A small motor and its belt sit on the side of a robot's elbow and need closing in against coolant. Origin: the elbow's axis, on the flat side face; x forward, z up.

- Enclose the motor, its bracket and pulley: x from −5 to 117, z from 78 to 141, up to 47 mm off the face.
- Enclose the belt's window in the face: x from −26 to 126, z from 92 to 138.
- M4 threads in the face at (−34, 145), (−36, 82), (112, 82) and (82, 148).
- A rubber gasket, 0.8 mm thick when squeezed, lies under the rim.
- The end of the upper arm, 60 mm in radius about the elbow's axis, turns just below. Its flat back lies further out, 64.4 mm from the axis, and faces the cover's lower edge when the arm is stretched out.
- The face ends at x = −49.7 and z = 156.2, where the casting's draft brings it in.
- It comes off for belt changes. 150 a year, for several years.

PC-ABS stands up to knocks, and a moulded rim is flat enough for a thin gasket. Many water-based coolants contain amines, which can crack PC-ABS where it is stressed, as under the screws. The coolant in use must be tried on a screwed-down cover before the grade is settled. Every surface draws square to the elbow's face, with 1.2° of draft, so the tool needs no side cores. That keeps it affordable at this volume.

The hood is 50 mm deep with 2.5 mm walls. With the gasket, its inside is 48.3 mm off the face, 1.3 mm clear of the bracket. The tightest spot is at the screw at (82, 148), where the pocket's wall passes only 0.4 mm above the bracket: push the cover up in the play of its screws as they are tightened. Its lower edge at z = 72 stays 7.6 mm clear of the upper arm's back, and its rim is flush with the face's back and top edges.

Each screw sits at the bottom of a pocket that is open toward the nearest edge, on a 3.5 mm thick seat. A short M4 screw then reaches the thread, and the head doesn't stand out. Inside corners are rounded by 1.5 mm, the outer rim by 3.5 mm, so that nothing catches.

The part in build123d (millimetres):

```python
"""Elbow cover. The origin is on the elbow's axis, 60 mm inside the side face: the rim lies on y = -60, and the hood stands out toward -y."""

import math
from functools import cache
from build123d import *

ELBOW_OFFSET = 100
CLEAR = {3: 3.4, 4: 4.5, 5: 5.5, 6: 6.6, 8: 9, 10: 11}
DRAFT = 1.2
COVER_WALL = 2.5
COVER_SEAT = 3.5
COVER_ROUND, POCKET_ROUND = 1.5, 0.7  # in the covers' inside corners, and round the floors of their screw pockets
ELBOW_HALF = 60
ELBOW_BACK = -51
ELBOW_TOP = 157
HOOD_LOW, HOOD_OUT, HOOD_END = 72, -110, 131
HOOD_SCREWS = [(-34, 145), (-36, 82), (112, 82), (82, 148)]
X = Vector(1, 0, 0)
Y = Vector(0, 1, 0)
UP = (Align.CENTER, Align.CENTER, Align.MIN)
CUT = Mode.SUBTRACT


def point(way, at, u=0, v=0):
    """The point at that coordinate along the axis of way; u and v are the two other coordinates, in order."""
    return Vector(at, u, v) if way.X else Vector(u, at, v) if way.Y else Vector(u, v, at)


def seat(at, way):
    """A place whose z points along way."""
    return Location(Plane(Vector(at), x_dir=Y if abs(way.X) > 0.99 else X - way * way.X, z_dir=way))


def boss(points, way, d, long, mode=Mode.ADD):
    with Locations(*[seat(p, way) for p in points]):
        Cylinder(d / 2, long, align=UP, mode=mode)


def drill(points, way, d, depth):
    """Holes into a face that looks along way."""
    boss(points, -way, d, depth, CUT)


def across(way, at):
    """The sketch plane square to way, with the coordinates that point() uses."""
    return Plane.YZ.offset(at) if way.X else Plane.XZ.offset(-at) if way.Y else Plane.XY.offset(at)


def tapered(sketch, way, start, end, mode=Mode.ADD):
    """A prism that narrows from start to end, with draft."""
    extrude(across(way, start) * sketch, amount=abs(end - start), dir=point(way, 1 if end > start else -1), taper=DRAFT, mode=mode)


def notch(u, v, du, dv, d):
    """The way to a screw, open toward (du, dv)."""
    span = lambda at, side: (at - d / 2 + 30 * min(side, 0), at + d / 2 + 30 * max(side, 0))
    return panel(span(u, du), span(v, dv), 0.45 * d)


def panel(u, v, r=0):
    """A rectangle between two pairs of coordinates, with round corners."""
    with BuildSketch() as s:
        with Locations((sum(u) / 2, sum(v) / 2)):
            Rectangle(abs(u[1] - u[0]), abs(v[1] - v[0]))
        if r:
            fillet(s.vertices(), r)
    return s.sketch


def outline(*corners):
    """A polygon; a corner with a third number is rounded to that radius."""
    area = sum(a[0] * b[1] - a[1] * b[0] for a, b in zip(corners, corners[1:] + corners[:1]))
    with BuildSketch() as s:
        Polygon(*[c[:2] for c in (corners if area > 0 else corners[::-1])], align=None)
        for c in corners:
            if len(c) > 2:
                fillet(s.vertices().sort_by_distance((*c[:2], 0))[0], c[2])
    return s.sketch


def round_room(room, way, r=COVER_ROUND):
    """Rounds the corners of the room inside a moulded cover; its open face looks along way."""
    rim = room.faces().sort_by(Axis((0, 0, 0), way))[-1]
    fillet(room.edges() - rim.edges(), r)


def round_floors(pockets, way, r=POCKET_ROUND):
    """Rounds the floors of a cover's screw pockets, which open along way."""
    fillet(pockets.faces().group_by(Axis((0, 0, 0), way))[0].edges(), r)


def hood(inset):
    top = ELBOW_TOP - 0.7
    return outline((ELBOW_BACK + 1.3 + inset, HOOD_LOW + inset, 8 - inset), (HOOD_END - inset, HOOD_LOW + inset, 8 - inset), (HOOD_END - inset, 140 - inset / 2, 8 - inset),
                   (100 - inset / 4, top - inset, 12 - inset), (ELBOW_BACK + 1.3 + inset, top - inset, 18 - inset))


def hood_notches(d):
    return [notch(x, z, -(x < 0), math.copysign(1, z - ELBOW_OFFSET), d) for x, z in HOOD_SCREWS]


@cache
def elbow_cover_room():
    with BuildPart() as p:
        tapered(hood(COVER_WALL), Y, -ELBOW_HALF, HOOD_OUT + COVER_WALL)
        for channel in hood_notches(15.5):
            tapered(channel, Y, HOOD_OUT, 1 - ELBOW_HALF, CUT)
        round_room(p, Y)
    return p.part


@cache
def make_elbow_cover():
    with BuildPart() as p:
        tapered(hood(0), Y, -ELBOW_HALF, HOOD_OUT)
        fillet(p.faces().sort_by(Axis.Y)[0].edges(), 3.5)
        add(elbow_cover_room(), mode=CUT)
        with BuildPart(mode=CUT) as pockets:
            for channel in hood_notches(10.5):
                tapered(channel, Y, HOOD_OUT - 1, -ELBOW_HALF - COVER_SEAT)
            round_floors(pockets, -Y)
        drill([(x, -ELBOW_HALF, z) for x, z in HOOD_SCREWS], Y, CLEAR[4], COVER_SEAT)
    return p.part


result = make_elbow_cover()
```
